- Joins a hand-turned ring to an adjusting screw, only while the ring is lifted 1.5 mm. It also holds the ring in its upper and lower places with a click.
- Heights are from a plane 0.15 mm above a fixed shelf, which carries this part's underside.
- The screw enters from below: 10 mm across with a diamond knurl, 6.3 mm bore, upper end at 8.85.
- The ring's stem comes from above. When down it has a 9.3 mm bead at 18.7, an 8.3 mm groove on each side of it, and a 10.5 mm flange with its top at 17.3. Its 24 teeth lie at radius 5.3 to 6.25 mm, with full flanks up to 22.75.
- Room: 8 mm radius, and a ceiling at 25.15.
- Worst loads: 0.5 N·m, and 300 N pulling the screw downward out of this part.
- 10,000 a year.

Clicking needs spring and driving needs stiffness, so I separate them round the circle. Two fingers, up to 1.5 mm thick and 11 mm long, carry noses 8.5 mm apart. The bead spreads each by 0.4 mm, which strains its root by about 1.5 × 1.5 × 0.4/9.7² = 1%. Acetal takes that repeatedly.

Between the fingers stand two curved walls with four inward dogs. Their flanks begin 0.9 mm above the ring's, so they clear it when it is down and overlap by 0.6 mm when it is lifted. Their lower edges are ridged to slip into mesh.

The hub has a 9.92 mm seat for the knurl and a 1 mm shoulder on which the screw's end stops. A 300 N pull over the 145 mm² or so of seat left between the core's windows is about 2 MPa, but the grip of the knurl must be tested. Windows run up through the hub beneath noses and dogs, so a straight core pin can mould their undersides.

The model, in FreeCAD:

```python
"""Drive fork."""

import math

import FreeCAD as App
import Part
from FreeCAD import Vector

DRAFT = 0.55
TIGHT = 0.08
UPPER = (272, 275.5)
SPINDLE_TOP = 284.5
SPINDLE_D = 10
SPINDLE_BORE = 6.3
NOSE_Z = 295
NOSE_R = 4.25
NOSE_W = 2.8
FORK_Z, FINGER_Z, FINGER_R = UPPER[1] + 0.15, SPINDLE_TOP + 1, 6.1
DOGS, DOG_Z, DOG_L, DOG_GAP = 24, 298.4, 1.2, 0.9  # the ring's serration, the top and length of its flanks, and the lift until they meet the fork's
FORK_DOG = [(5.55, 0.1), (6.5, 0.82)]
ORIGIN, AXIS = Vector(0, 0, 0), Vector(0, 0, 1)


def block(length, width, z, height, draft=DRAFT):
    """A centred rectangle drawn up from z; its sides lean in by the draft."""
    inset = height * math.tan(math.radians(draft))
    x, y = length / 2, width / 2
    x2, y2 = x - inset, y - inset
    wedge = Part.makeWedge(-x, 0, -y, -y2, -x2, x, height, y, y2, x2)  # narrows along Y
    return wedge.rotated(ORIGIN, Vector(1, 0, 0), 90).translated(Vector(0, 0, z))


def disc(radius, z, height, draft=DRAFT):
    """A circle drawn up from z with draft; its seam lies on +Y, clear of the walls."""
    top = radius - height * math.tan(math.radians(draft))
    return Part.makeCone(radius, top, height, Vector(0, 0, z)).rotated(ORIGIN, AXIS, 90)


def both(solid):
    """A feature and its twin on the other side."""
    return [solid, solid.rotated(ORIGIN, AXIS, 180)]


def dog(flank, z):
    """One tooth of the clutch along X; its flanks end at z in a ridge that points down."""
    (r0, w0), (r1, w1) = flank
    outline = [(r0, w0), (r1, w1), (r1, -w1), (r0, -w0), (r0, w0)]
    solid = Part.Face(Part.makePolygon([Vector(x, y, z - DOG_L) for x, y in outline])).extrude(Vector(0, 0, 2 * DOG_L))
    reach = 2 * DOG_L
    tip = Vector(r0, 0, z - w0)
    vee = Part.makePolygon([tip, tip + Vector(0, reach, reach), tip + Vector(0, -reach, reach), tip])
    return solid.common(Part.Face(vee).extrude(Vector(r1 - r0, 0, w0 - w1)))


def fork_core():
    """The hub's seat, and a window under each nose and each pair of dogs."""
    seat = Part.makeCylinder((SPINDLE_D - TIGHT) / 2, SPINDLE_TOP - FORK_Z)
    bore = Part.makeCylinder(SPINDLE_BORE / 2 + 0.3, FINGER_Z - FORK_Z)
    nose_window = block(NOSE_W + 0.5, 2 * FINGER_R - 0.8, 0, NOSE_Z - FORK_Z)
    height = DOG_Z + DOG_GAP + DOG_L - FORK_Z
    dog_window = disc(6.65, 0, height).common(block(14, 3.9, 0, height))
    return seat.multiFuse([bore, nose_window, dog_window]).removeSplitter()


hub, nose, point = FINGER_Z - FORK_Z, NOSE_Z - FORK_Z, DOG_Z + DOG_GAP - FORK_Z
serration = dog(FORK_DOG, point)
fork = Part.makeCone(7.85, 7.75, hub)

# two stiff walls carry the dogs
height = point + DOG_L - hub
walls = disc(7.75, hub, height).cut(disc(6.3, hub, height, -DRAFT))
walls = walls.cut(block(6.6, 16, hub, height, -DRAFT))

# two fingers click over the ring's bead
finger = block(4.4, 1.5, hub, nose + 1.6 - hub).translated(Vector(0, FINGER_R, 0))

fork = fork.multiFuse([walls] + both(finger)).removeSplitter()
fork = fork.cut(fork_core())

profile = [(NOSE_R, nose), (FINGER_R, nose), (FINGER_R, nose + 1.6), (NOSE_R + 1.2, nose + 1.6), (NOSE_R, nose + 0.2), (NOSE_R, nose)]
catch = Part.Face(Part.makePolygon([Vector(-NOSE_W / 2, y, z) for y, z in profile])).extrude(Vector(NOSE_W, 0, 0))
teeth = []
for side in 1, -1:
    teeth += both(serration.rotated(ORIGIN, AXIS, side * 180 / DOGS))
fork = fork.multiFuse(both(catch) + teeth).removeSplitter()

result = fork
Part.show(result)
```
